Between the robot's shoulders and its head runs a recessed neck, which holds the emergency stop and lets the speakers be heard. Please design its cover.

With y rearward from the axle and z from the floor, the seam below runs from the tips, whose corner at (−134, 953) is rounded to 24, to (300, 851), with a corner at (−76, 862) rounded to 60. The light band's seam above runs from (−72, 984) to (300, 1032), with a corner at (50, 1023) rounded to 200. At the sides the cover runs forward and ends in tips under the side shells.

The stop switch needs a flat seat at x = 0, y = 164, z = 1001, facing rearward, with a 22 mm panel hole and room for its 38 mm bezel. The steel bracket that carries the cover has its rear face at y = 141, with 4.2 mm tapping screws from the front at x = ±41, z = 1001. Speaker cones, 40 across, face rearward at x = ±105, z = 965. A slap on the switch is 100 N. Painted; 3,000 a year.

The stop switch sets the structure. It sits in a dish whose 42 mm floor clears the bezel, and the two screw bosses stand level with it, 41 mm to each side. A slap therefore crosses only a short piece of wall before the bosses take it into the bracket. Their ends are cut flat at y = 141 to bear fully.

The cover is moulded in ABS with a 2.8 mm wall, 2.5 in the dish. The direction in which the tool opens needs care. The lower seam falls to the rear by 11 in 376, or 1.7°. A level pull would leave the tool's halves rubbing there, so the mould opens 1.5° upward and gains a shut-off angle of 3.2°. The light band's seam rises to the rear by 9 in 250, or 2.1°, and so lies only 0.6° off this pull. Along it the halves must not meet on the seam's own slope: their joint has to run straight up from the cover's outer edge, where the narrowing plan gives about 8°. Bosses and speaker holes follow the same direction and need no slides.

Each grille is a 68 mm circle of 2.5 mm holes, wider than the cone. The switch's hole is drilled after moulding and takes the sprue away with it.

CAD program (build123d, mm):

```python
"""Neck cover."""

import math
from functools import cache
from build123d import *

SKIN = [  # height, half width, reach to the front, reach to the rear
    (10, 218, 263, 267),
    (82, 222, 268, 272),
    (242, 227, 273, 274.5),
    (420, 229.5, 274.5, 274),
    (581, 229.5, 274.5, 271),
    (750, 228, 272, 263),
    (850, 223, 265, 254),
    (900, 216, 258, 241),
    (943, 209, 249, 219),
    (1000, 202, 231, 187),
    (1030, 198, 221, 176),
    (1052, 191, 211, 168),
    (1070, 177, 197, 156),
    (1088, 150, 170, 132),
]
FULLNESS = 3.8  # exponent of the plan's superellipse
WALL, THIN_WALL = 2.8, 2.5
SEAM = 1
DRAFT = 0.6
ARM_END_Y = -72
SCREEN_SLOPE = 29
SCOOP_TIP, SCOOP_TIP_R = (-134, 953), 24
SCOOP_LOWER, SCOOP_LOWER_R = [SCOOP_TIP, (-76, 862), (300, 851)], 60
SCOOP_UPPER, SCOOP_UPPER_R = [SCOOP_TIP, (32, 1045), (300, 1054)], 160
BAND_LOWER, BAND_LOWER_R = [(ARM_END_Y, 984), (50, 1023), (300, 1032)], 200
NECK_DEPTH, SHOULDER_SLOPE, BROW_SLOPE = 27, 0.85, 0.4
NECK_DRAW = 1.5  # the neck's mould opens this far above level, 3.2 degrees off the shoulder's seam
STOP_Z, STOP_SEAT_Y, STOP_DISH_D, PANEL_HOLE = 1001, 164, 48, 22.5
SPEAKER_X, SPEAKER_Z, GRILLE_D, GRILLE_PITCH, GRILLE_HOLE = 105, 965, 68, 6.5, 2.5
HEAD_LEG_Y = 141
NECK_SEATS = [(x, HEAD_LEG_Y, STOP_Z) for x in (-41, 41)]  # they take a slap on the stop button into the head bracket
SIDES = (1, -1)  # right and left, seen from the front
FAR = 400
X, Y, Z = Vector(1, 0, 0), Vector(0, 1, 0), Vector(0, 0, 1)
CUT, KEEP = Mode.SUBTRACT, Mode.INTERSECT


def tan(degrees):
    return math.tan(math.radians(degrees))


def facing(at, way):
    """A place whose z points the given way."""
    way = Vector(way).normalized()
    return Location(Plane(Vector(at), x_dir=X if abs(way.X) < 1e-6 else Z.cross(way), z_dir=way))


def drill(points, way, d, reach=4):
    """Holes that run the given reach to both sides of each point."""
    with Locations([facing(p, way) for p in points]):
        Cylinder(d / 2, 2 * reach, mode=CUT)


def outline(corners):
    """A face through corners (u, v) or (u, v, radius)."""
    face = Face(Wire.make_polygon([c[:2] for c in corners]))
    for u, v, radius in (c for c in corners if len(c) == 3):
        face = face.fillet_2d(radius, [face.vertices().sort_by_distance((u, v, 0))[0]])
    return face if face.normal_at().Z > 0 else -face


def prism(face, plane, start, end):
    return Solid.extrude(plane.offset(start) * face, plane.z_dir * (end - start))


def across(corners, start=-FAR, end=FAR):
    """An outline (y, z) drawn from the side and run along x."""
    return prism(outline(corners), Plane.YZ, start, end)


def taper(at, way, d, length, draft=DRAFT, start=0):
    """A drafted pin of diameter d at its start."""
    return Solid.make_cone(d / 2, d / 2 + length * tan(draft), length, Plane(Vector(at) + Vector(way) * start, z_dir=way))


def bosses(seats, way, form, pilot=3.4, d=8.4):
    """Cored screw bosses from their seats out to the wall of a shell."""
    add([taper(seat, way, d, 60) & form(WALL / 2) for seat in seats])
    add([taper(seat, way, pilot, 60, -DRAFT) & form(WALL + 0.2) for seat in seats], mode=CUT)


def grille(d, pitch):
    """Centres of rows of holes that fill a circle."""
    count = int(d / 2 / pitch)
    grid = [Vector(i, k) * pitch for i in range(-count, count + 1) for k in range(-count, count + 1)]
    return [p for p in grid if p.length < d / 2]


def skin_row(z):
    """Half width, front and rear at a height, on curves that never overshoot the rows."""
    k = max(i for i, row in enumerate(SKIN[:-1]) if i == 0 or row[0] <= z)
    step = SKIN[k + 1][0] - SKIN[k][0]
    t, sizes = (z - SKIN[k][0]) / step, []
    for column in (1, 2, 3):
        rates = [(b[column] - a[column]) / (b[0] - a[0]) for a, b in zip(SKIN, SKIN[1:])]
        slopes = [rates[0], *(2 * p * q / (p + q) if p * q > 0 else 0 for p, q in zip(rates, rates[1:])), rates[-1]]
        ease = t * t * (3 - 2 * t)
        sizes.append(SKIN[k][column] * (1 - ease) + SKIN[k + 1][column] * ease + step * t * (1 - t) * (slopes[k] * (1 - t) - slopes[k + 1] * t))
    return sizes


def plan_point(degrees, half, front, rear):
    c, s = math.cos(math.radians(degrees)), math.sin(math.radians(degrees))
    reach = (abs(c) ** FULLNESS + abs(s) ** FULLNESS) ** (-1 / FULLNESS)
    return Vector(half * c * reach, (rear if s > 0 else front) * s * reach)


def rounded_path(path, radius, lift=0):
    (y0, z0), (y1, z1), (y2, z2) = path
    return [(y0, z0 + lift), (y1, z1 + lift, radius), (y2, z2 + lift)]


def within(path, radius, y, z):
    """How far a point lies inside a rounded corner."""
    a, b, c = (Vector(p) for p in path)
    turn = math.copysign(1, (b - a).cross(c - b).Z)
    first, second = (Z.cross(run).normalized() * turn for run in (b - a, c - b))
    offset = Vector(y, z) - b - (first + second) * (radius / (1 + first.dot(second)))
    if offset.dot(b - a) > 0 > offset.dot(c - b):
        return radius - offset.length
    return radius + min(offset.dot(first), offset.dot(second))


def neck_point(degrees, z):
    """The tower's surface, sunk between the shoulder and the brow."""
    row = skin_row(z)
    y = plan_point(degrees, *row).Y
    shoulder = SHOULDER_SLOPE * within(SCOOP_LOWER, SCOOP_LOWER_R, y, z)
    brow = BROW_SLOPE * within(SCOOP_UPPER, SCOOP_UPPER_R, y, z)
    floor = NECK_DEPTH - (z - 900) / 8 + (y - 100) / 40
    depth = -3 * math.log(sum(math.exp(-d / 3) for d in (shoulder, brow, floor)))
    return plan_point(degrees, row[0] - depth, row[1], row[2] - depth) + Z * z


@cache
def neck_grid():
    rows, angles = [], [-42 + 132 * (k / 25 + (k / 25) ** 2) / 2 for k in range(26)]
    for z in range(836, 1065, 9):
        points = [(neck_point(a, z), neck_point(a + 0.1, z), neck_point(a, z + 0.2)) for a in angles + [180 - a for a in angles[-2::-1]]]
        rows.append([(p, (along - p).cross(up - p).normalized()) for p, along, up in points])
    return rows


@cache
def neck(inset=0):
    sections = []
    for row in neck_grid():
        points = [p - Vector(n.X, n.Y) * (inset / (1 - n.Z**2)) for p, n in row]
        sections.append(Wire([Edge.make_spline(points, parameters=list(range(len(points)))), Edge.make_line(points[-1], points[0])]))
    return Solid.make_loft(sections)


def hollow(form):
    """Leaves of the present stock only the wall of a master form."""
    add(form(), mode=KEEP)
    add(form(WALL), mode=CUT)


def stop_dish(grow=0):
    return taper((0, STOP_SEAT_Y - grow, STOP_Z), Y, STOP_DISH_D - 6 + 2 * grow, 40, 10)


def neck_trim():
    tip = (SCOOP_TIP[0] + SEAM, SCOOP_TIP[1] - 0.2)
    under_arm = (ARM_END_Y, tip[1] + (ARM_END_Y - tip[0]) * tan(SCREEN_SLOPE))
    return across([(*tip, SCOOP_TIP_R), *rounded_path(SCOOP_LOWER, SCOOP_LOWER_R, 0.8)[1:], *rounded_path(BAND_LOWER, BAND_LOWER_R, -0.5)[::-1], under_arm])


NECK_PULL = Y.rotate(Axis.X, NECK_DRAW)
drilled = True

with BuildPart() as cover:
    add(neck_trim())
    hollow(neck)
    add(stop_dish(THIN_WALL) & neck(WALL / 2))
    add(stop_dish(), mode=CUT)
    if drilled:
        drill([(0, STOP_SEAT_Y, STOP_Z)], Y, PANEL_HOLE)  # IEC 60947 22 mm panel hole
    drill([(side * SPEAKER_X + p.X, 175, SPEAKER_Z + p.Y) for side in SIDES for p in grille(GRILLE_D, GRILLE_PITCH)], NECK_PULL, GRILLE_HOLE, 40)
    bosses([Vector(seat) - NECK_PULL for seat in NECK_SEATS], NECK_PULL, neck)
    drill([Vector(seat) - Y for seat in NECK_SEATS], Y, 10, 1)  # their ends lie flat on the head bracket

result = cover.part
```
